The mains inlet of a laboratory oven is screwed to the floor of a recessed plastic panel, which only snaps into the rear wall. Pulling out the cord must not pull out the panel. This part carries that pull into the wall.

Datum: the inlet's axis, at the wall's outer face; depths run inward.
- Wall: 1 mm steel. Its opening reaches 28 mm to each side of the axis.
- Panel floor: inner face at depth 12. The panel's sides and catches stay within 28.3 mm of the axis.
- Inlet body: passes a hole 27.5 × 20 in the panel floor. Two M3 screws, 40 apart horizontally, come through with nuts on the inside.
- A fuse holder's nut begins 28 mm above the axis.
- Pull on the plug: take 50 N outward.
- Fitted by hand from inside; 2,000 a year.

The pull must pass from two nuts, at depth 13.5 with 1.5 mm of sheet between them and the panel floor, to the back of the wall at depth 1, beyond the opening's edges. A channel does this in one piece: its back lies under the nuts and its legs stand on the wall.

It is 63 wide outside, so the legs' inner faces are 30 mm from the axis. That clears the panel's catches by 1.7 mm and lands the legs on solid sheet. The overall depth of 12.5 mm fills the space from the wall to the nuts.

I fold it from 1.5 mm galvanised steel, which needs no paint. The window of 28.5 × 21 clears the inlet's hole by 0.5 mm all round. Beside it 13 mm of the 34 mm length remains: 25 N × 10.75 mm over 13 × 1.5² / 6 gives 55 MPa, low for mild steel.

The model, in FreeCAD:

```python
"""Inlet strap. It lies under the inlet's nuts, and its legs lead the pull of the plug into the rear wall.
The z axis is the inlet's axis and points inward; z = 0 is the face that takes the nuts, at depth 13.5."""

import FreeCAD as App
import Part
from FreeCAD import Vector

SKIN = 1
CLEAR = {3: 3.4, 3.5: 4, 4: 4.5, 5: 5.5, 6: 6.6, 10: 11, 16: 16.3}  # clearance holes by thread
POWER_DEEP = 10
STRAP_W, STRAP_H, STRAP_T = 63, 34, 1.5  # behind the inlet
INLET_SCREWS, INLET_CUT = 40, (27.5, 20, 2)  # IEC 60320 C14
PLASTIC = 2


def block(width, length, bottom, top):
    """Box centred on the z axis, from bottom to top."""
    return Part.makeBox(width, length, top - bottom, Vector(-width / 2, -length / 2, bottom))


def channel(width, depth, length, t):
    """Channel of folded sheet whose back lies under z = 0 and whose legs point down; t is also the inside radius."""
    outer = block(width, length, -depth, 0)
    inner = block(width - 2 * t, length, -depth, -t)
    bends = [e for e in outer.Edges if e.CenterOfMass.z > -0.01 and abs(e.CenterOfMass.x) > 0.01]
    outer = outer.makeFillet(2 * t, bends)
    bends = [e for e in inner.Edges if e.CenterOfMass.z > -t - 0.01 and abs(e.CenterOfMass.x) > 0.01]
    inner = inner.makeFillet(t, bends)
    return outer.cut(inner)


strap = channel(STRAP_W, POWER_DEEP + PLASTIC + STRAP_T - SKIN, STRAP_H, STRAP_T)

window = block(INLET_CUT[0] + 1, INLET_CUT[1] + 1, -STRAP_T, 0)
corners = [e for e in window.Edges if abs(e.CenterOfMass.x) > 0.01 and abs(e.CenterOfMass.y) > 0.01]
window = window.makeFillet(INLET_CUT[2], corners)

holes = [
    Part.makeCylinder(CLEAR[3] / 2, STRAP_T, Vector(x, 0, -STRAP_T))
    for x in (-INLET_SCREWS / 2, INLET_SCREWS / 2)
]
strap = strap.cut([window] + holes)

result = strap
Part.show(result)
```
